This is the moving half of the fold in a spraying drone's arm: it holds the outer tube, whose rotor lifts up to 110 N at 336 mm from the fold, and swings 115° level; 3,600 a year work in spray and sun. With x outward along the arm from the fold, y toward the pivot and z up, an upright M5 bolt at y = 34 passes two cheeks 35 mm apart, with a 1 mm washer inside each; the fixed half has a stop face at y = 23.3 (x = -10 to -5), a web at x = -13.4, and a tongue that fills y < -7 out to x = 34. The 30 mm tube starts at x = 5 behind a 1.5 mm flange with a 24.8 mm nose, pinned upright by 4 mm pins at x = 16. A locking collar (38.6 mm two-start thread, 8 mm lead; 8° cone, 39.2 mm wide at x = 34) locks with its mouth at x = 12, may reach in to x = 8 as it wears, and backs off 20 mm from x = 12 to a 6 mm stop ring, bore 35.45 mm, ending at x = 72.

Lift bends the tube, but it reaches the offset pivot through a short neck, which it twists with up to 37 N m. So the neck is the full 33 mm high between the washers and 11.8 mm thick, as far forward as the collar allows, and rounded into the barrel. A solid neck would see 56 MPa at the peak, but its cores leave two walls. Beside the 4.6 mm core nearer the barrel, where the neck's back slopes, they are only 2.4 and 3.1 mm thick with their centres 6.7 mm apart, and take the twist as a couple of 5.5 kN. I estimate 69 MPa of shear in the thinner wall, equivalent to 120 MPa of tension. Moist PA6-GF30 breaks near 110 MPa at room temperature and lower in hot sun, so the neck as drawn is too weak: the 4.6 mm cores, two from each side, must be left out. The solid neck cools more slowly and may hold voids in its middle, where the twist loads it least; it is still to be proof-loaded, moist and hot, before it flies.

PA6-GF30 is moulded with the thread in place, with flats at the parting that also let grit out. Small cores from both sides thin the neck for even cooling. The tube's seat is then bored to 30.1 mm and the pin and pivot holes drilled, as the rotor's aim depends on them.

The seat takes 67 mm of tube, with 2.75 mm of wall under the thread. The barrel is cut away below y = -7 for the tongue, and its cone completes the tongue's, so the collar wedges both. A heel reaching 13 mm from the pivot meets the stop face at 115°.

The part in CadQuery (millimetres):

```python
"""Outer hinge."""

from math import asin, cos, degrees, radians, sin, sqrt, tan
import cadquery as cq

DRAFT = 0.6
SLOPE = tan(radians(DRAFT))
FOLD_T = 34
FOLD_RANGE = 115
SLEEVE_AF = 46.6
CHEEK_IN = 17.5
LUG_R = 8
KNUCKLE_R, KNUCKLE_H, HEEL_R = 7, 16.5, 11
KNUCKLE_BACK, KNUCKLE_FRONT, KNUCKLE_FILLET = -4, LUG_R - 0.2, 2.5  # the knuckle's neck, which the arm's lift twists
BARREL_D, BARREL_L = 39, 72
THREAD_D, THREAD_DEPTH, THREAD_FLANK, COLLAR_LEAD = 38.6, 1.5, 20, 8  # the collar's moulded thread: trapezoidal, two starts, right-handed
THREAD_PLAY, RIDGE_Z, RIDGE_SPAN = 0.4, 30, 170  # in the collar it is one ridge a start, which plain cores release
STOP_D, STOP_L = 40.6, 6  # the ring on the barrel's end, which stops the collar
SCARF, SCARF_T = 34, -7
COLLAR_AT = 12
COLLAR_TAPER = 8
CONE_L = 10
TUBE_D = 30
TUBE_SEAT = 3.5
TUBE_PIN_AT = 16
SPRING_PIN_D = 4


def post(d, z0, z1, at=(0, 0)):
    """An upright boss or cored hole, d across at z0, that narrows toward z1 by the draft."""
    height = abs(z1 - z0)
    return cq.Workplane(obj=cq.Solid.makeCone(d / 2, d / 2 - SLOPE * height, height, cq.Vector(*at, z0), cq.Vector(0, 0, z1 - z0)))


def turned(profile):
    """Revolves an outline of (diameter, height) about the barrel's axis."""
    return cq.Workplane("XY").polyline([(x, d / 2) for d, x in profile]).close().revolve(360, (0, 0, 0), (1, 0, 0))


def inset(points, by):
    """An anticlockwise polygon with each side moved inward."""
    moved = []
    for before, here, after in zip(points[-1:] + points[:-1], points, points[1:] + points[:1]):
        a = (cq.Vector(*here) - cq.Vector(*before)).normalized()
        b = (cq.Vector(*after) - cq.Vector(*here)).normalized()
        scale = by / (1 + a.dot(b))
        moved.append((here[0] - (a.y + b.y) * scale, here[1] + (a.x + b.x) * scale))
    return moved


def lofted(levels):
    """A flat-faced solid through polygons with parallel sides, each given as (height, points)."""
    wires = [cq.Wire.makePolygon([cq.Vector(*p, z) for p in points], close=True) for z, points in levels]
    return cq.Workplane(obj=cq.Solid.makeLoft(wires, True))


def oblong(x0, x1, y0, y1):
    return [(x0, y0), (x1, y0), (x1, y1), (x0, y1)]


SEAT_BORE = 25
SIDE_WALL = SLEEVE_AF / 2
CONE_START = SCARF - CONE_L
THREAD_ROOT = THREAD_D - 2 * THREAD_DEPTH
COLLAR_PITCH = COLLAR_LEAD // 2
STOP_AT = BARREL_L - STOP_L


def ridge(crest, span):
    """A length of the thread's ridge about z, with its foot sunk in the wall; halfway it passes -x at height 0."""
    mean = (THREAD_D + THREAD_ROOT + THREAD_PLAY) / 2
    foot, rise = mean + 1.8 * (mean - crest), tan(radians(THREAD_FLANK)) / 2
    half = (COLLAR_PITCH - THREAD_PLAY) / 4
    tip, base = half - rise * abs(crest - mean), half + rise * abs(foot - mean)
    path = cq.Wire.makeHelix(COLLAR_LEAD, COLLAR_LEAD * span / 360, THREAD_D / 2)
    return (
        cq.Workplane("XZ")
        .polyline([(foot / 2, -base), (crest / 2, -tip), (crest / 2, tip), (foot / 2, base)])
        .close()
        .sweep(cq.Workplane(obj=path), isFrenet=True)
        .rotate((0, 0, 0), (0, 0, 1), 180 - span / 2)
        .translate((0, 0, -COLLAR_LEAD * span / 720))
    )


def taper_d(u):
    """The cone in the collar. It bears all round: on the inner half's tongue and, opposite, on the outer half's barrel."""
    return BARREL_D + 0.2 + 2 * tan(radians(COLLAR_TAPER)) * (SCARF - u)


NECK_CORES = [(2.8, (4, 14), 11), (4.6, (2.4, 19), 1.5), (4.6, (2.4, 27), 1.5)]  # diameter, place and floor of the holes that thin the knuckle's neck

# the threaded barrel
first, half_turn, flat = COLLAR_AT + RIDGE_Z - COLLAR_PITCH // 2, ridge(THREAD_D, RIDGE_SPAN), THREAD_ROOT / 2 - 0.1
ridges = cq.Workplane("XY").newObject([
    half_turn.rotate((0, 0, 0), (0, 0, 1), turn).rotate((0, 0, 0), (0, 1, 0), 90).translate((u, 0, 0)).val()
    for u in range(first, STOP_AT + COLLAR_PITCH, COLLAR_PITCH)
    for turn in (0, 180)
])
narrow = flat - SLOPE * 25
flats = (
    cq.Workplane("YZ", origin=(SCARF - 1, 0, 0))
    .polyline([(-narrow, -25), (narrow, -25), (flat, 0), (narrow, 25), (-narrow, 25), (-flat, 0)])
    .close()
    .extrude(BARREL_L - SCARF + 2)
)
barrel = (
    cq.Workplane("YZ", origin=(SCARF, 0, 0))
    .circle(THREAD_ROOT / 2)
    .extrude(BARREL_L - SCARF)
    .union(ridges)
    .cut(turned([(THREAD_ROOT - 0.3, BARREL_L), (THREAD_ROOT - 0.3, STOP_AT), (STOP_D, STOP_AT), (STOP_D, BARREL_L)]))  # the ring's seat
    .intersect(flats)  # flats at the parting, where grit leaves too
)

# rounds the neck into the barrel, under the collar's mouth
sunk = KNUCKLE_FRONT - 0.3
blend_r = BARREL_D / 2 + KNUCKLE_FILLET
blend = (
    cq.Workplane("XY")
    .moveTo(sunk - 1, 0)
    .lineTo(sunk - 1, blend_r)
    .lineTo(sunk, blend_r)
    .threePointArc(
        (sunk + KNUCKLE_FILLET * (1 - sqrt(0.5)), blend_r - KNUCKLE_FILLET * sqrt(0.5)),
        (sunk + KNUCKLE_FILLET, BARREL_D / 2),
    )
    .lineTo(sunk + KNUCKLE_FILLET, 0)
    .close()
    .revolve(360, (0, 0, 0), (1, 0, 0))
    .intersect(
        cq.Workplane("XY", origin=(0, 8, -KNUCKLE_H)).box(COLLAR_AT, FOLD_T - 8, 2 * KNUCKLE_H, centered=False)
    )
)

hinge = turned([
    (0, 0), (BARREL_D, 0), (BARREL_D, CONE_START - 1.5), (taper_d(CONE_START), CONE_START),
    (taper_d(SCARF), SCARF), (THREAD_ROOT - 0.6, SCARF + 1.2), (0, SCARF + 1.2),
]).union(barrel)
for u, t in ((SCARF, SCARF_T), (0.3, 30)):
    hinge = hinge.cut(lofted([(z, oblong(-5, u + SLOPE * abs(z), -30, t + SLOPE * abs(z))) for z in (-25, 0, 25)]))

# the knuckle, its heel and its neck
heel = 180 + degrees(asin((FOLD_T - SIDE_WALL - 2) / HEEL_R)) - FOLD_RANGE
heel_at = (HEEL_R * cos(radians(heel)) / 2, FOLD_T + HEEL_R * sin(radians(heel)) / 2, 0)
less = 2 * SLOPE * KNUCKLE_H
for side in (1, -1):
    cheek = (
        cq.Workplane("XY", origin=(-5, -30, side * (CHEEK_IN - 0.3)))
        .rect(LUG_R + 5.4, 60, centered=False)
        .extrude(side * (25 - CHEEK_IN + 0.3))
    )
    stop = (
        cq.Workplane("XY", origin=heel_at)
        .slot2D(HEEL_R + 4, 4, heel)
        .workplane(offset=side * KNUCKLE_H)
        .slot2D(HEEL_R + 4 - less, 4 - less, heel)
        .loft(ruled=True)
    )
    hinge = hinge.cut(cheek).union(post(2 * KNUCKLE_R, 0, side * KNUCKLE_H, (0, FOLD_T))).union(stop)

neck = [(0.8, 8), (KNUCKLE_FRONT, 8), (KNUCKLE_FRONT, FOLD_T), (KNUCKLE_BACK, FOLD_T), (KNUCKLE_BACK, 20), (0.8, 13)]
neck_end = inset(neck, SLOPE * KNUCKLE_H)
hinge = hinge.union(lofted([(-KNUCKLE_H, neck_end), (0, neck), (KNUCKLE_H, neck_end)])).union(blend)
for side in (1, -1):
    for d, at, floor in NECK_CORES:
        hinge = hinge.cut(post(d, side * KNUCKLE_H, side * floor, at))

# the tube's seat, the hinge pin's hole and the spring pin's holes
hinge = (
    hinge
    .cut(turned([(0, 0), (SEAT_BORE, 0), (SEAT_BORE + 0.1, TUBE_SEAT + 0.3), (0, TUBE_SEAT + 0.3)]))
    .cut(cq.Workplane("YZ", origin=(TUBE_SEAT, 0, 0)).circle((TUBE_D + 0.1) / 2).extrude(BARREL_L - TUBE_SEAT))
    .cut(cq.Workplane("XY", origin=(0, FOLD_T, -20)).circle(5.1 / 2).extrude(40))
    .cut(cq.Workplane("XY", origin=(TUBE_PIN_AT, 0, -BARREL_D)).circle(SPRING_PIN_D / 2).extrude(2 * BARREL_D))
)

result = hinge
```
